The mower's front wheel is steered by a gearmotor through one pair of spur gears, 3:1. The large gear is ready; the small one is yours.

The large gear has 54 teeth of module 1 at 20°. Measured down from the motor's mounting face, its teeth lie 7.5 to 15 mm deep. When the mower is lifted it sinks by 4 mm, and it must stay in mesh all the way. The motor's shaft is 8 mm across with one flat (7 mm over the flat). It is free from 5 to 20.5 mm deep. The shafts are 36 mm apart.

The motor gives 1.2 N m at up to 45 rpm, reverses at every turn of the mower, and holds shocks from the wheel. The space is dry and greased. Need: 40,000 a year.

A ratio of 3:1 to 54 teeth gives 18 teeth, just enough for a 20° form without undercut. The pitch circle is 18 mm, so 1.2 N m makes a tooth force of 133 N. Over the 7.5 mm of face in mesh, the root stress is 133 / (7.5 × 1 × 0.31) = 57 MPa.

That is low for steel, which leaves room for reversals and shocks, but the 0.31 counts on the thick, rounded roots of a hobbed gear, and these teeth are slimmer there. With sharp corners these roots would be only 1.5 mm thick: the force at a tooth's tip, acting 2.1 mm up, would give 133 × 2.1 × 6 / (7.5 × 1.5²) = 99 MPa, and the notch would add to that. So the root corners have a radius of 0.4 mm, which ends below the part of the flank that the large gear touches. The weakest section is then 1.6 mm thick and 1.9 mm under the force: 133 × 1.9 × 6 / (7.5 × 1.6²) = 79 MPa. The rounded corner still adds about a third, which makes 105 MPa. That is moderate for sintered steel and still leaves room for reversals and shocks. The form is the same over its whole length, which suits pressing from powder over a D-shaped rod and sintering; no tooth is cut.

The length follows from the sinking gear. The pinion is 14 mm long and lies 6.5 to 20.5 mm deep. It therefore covers the gear both in its normal place and 4 mm lower, with at least 1 mm over at each end. The flat carries the torque, and retaining compound in 0.08 mm of play keeps the pinion on the shaft. 3.7 mm of steel remains between bore and tooth roots.

The model, in CadQuery:

```python
"""Pinion. z = 0 is its lower end, 20.5 mm below the motor's mounting face; z runs up toward the motor."""

import math
import cadquery as cq


def polar(radius, degrees):
    return radius * math.cos(math.radians(degrees)), radius * math.sin(math.radians(degrees))


BOND = 0.04
WHEEL_DROP = 4
MODULE = 1
PINION_TEETH = 18
BACKLASH = 0.1
ROOT_R = 0.4  # in the root corners of the teeth
GEAR_Z = (145, 153)


def toothing(teeth, first):
    """Teeth of 20 degrees, each flank one arc close to the involute; the first tooth points at the angle first."""
    pitch = MODULE * teeth / 2
    base, root, tip = pitch * math.cos(math.radians(20)), pitch - 1.25 * MODULE, pitch + MODULE
    involute = lambda r: math.tan(math.acos(min(base / r, 1))) - math.acos(min(base / r, 1))
    half = lambda r: math.degrees((math.pi * MODULE / 2 - BACKLASH) / (2 * pitch) + involute(pitch) - involute(r))
    radii, flanks = (root, (max(base, root) + tip) / 2 - 0.2, tip), []
    for k in range(teeth):
        middle = first + 360 * k / teeth
        flanks += [[polar(r, middle + side * half(r)) for r in radii[::-side]] for side in (-1, 1)]
    profile = cq.Workplane("XY").moveTo(*flanks[0][0]).threePointArc(*flanks[0][1:])
    for start, middle, end in flanks[1:]:
        profile = profile.lineTo(*start).threePointArc(middle, end)
    return profile.close()


def d_shaft(z0, z1, play=0):
    """The motor's 8 mm shaft, 7 mm over its flat; play is added to both sizes."""
    r, flat = (8 + play) / 2, 3 + play / 2
    y = math.sqrt(r**2 - flat**2)
    return (
        cq.Workplane("XY", origin=(0, 0, z0))
        .moveTo(flat, -y)
        .lineTo(flat, y)
        .threePointArc((-r, 0), (flat, -y))
        .close()
        .extrude(z1 - z0)
    )


pinion = toothing(PINION_TEETH, 90).extrude(GEAR_Z[1] - GEAR_Z[0] + WHEEL_DROP + 2)
# of the upright edges, those inside the pitch circle are the root corners
pinion = (
    pinion.edges("|Z")
    .filter(lambda e: math.hypot(e.Center().x, e.Center().y) < MODULE * PINION_TEETH / 2)
    .fillet(ROOT_R)
)
pinion = pinion.cut(d_shaft(-1, 20, 2 * BOND))

result = pinion
```
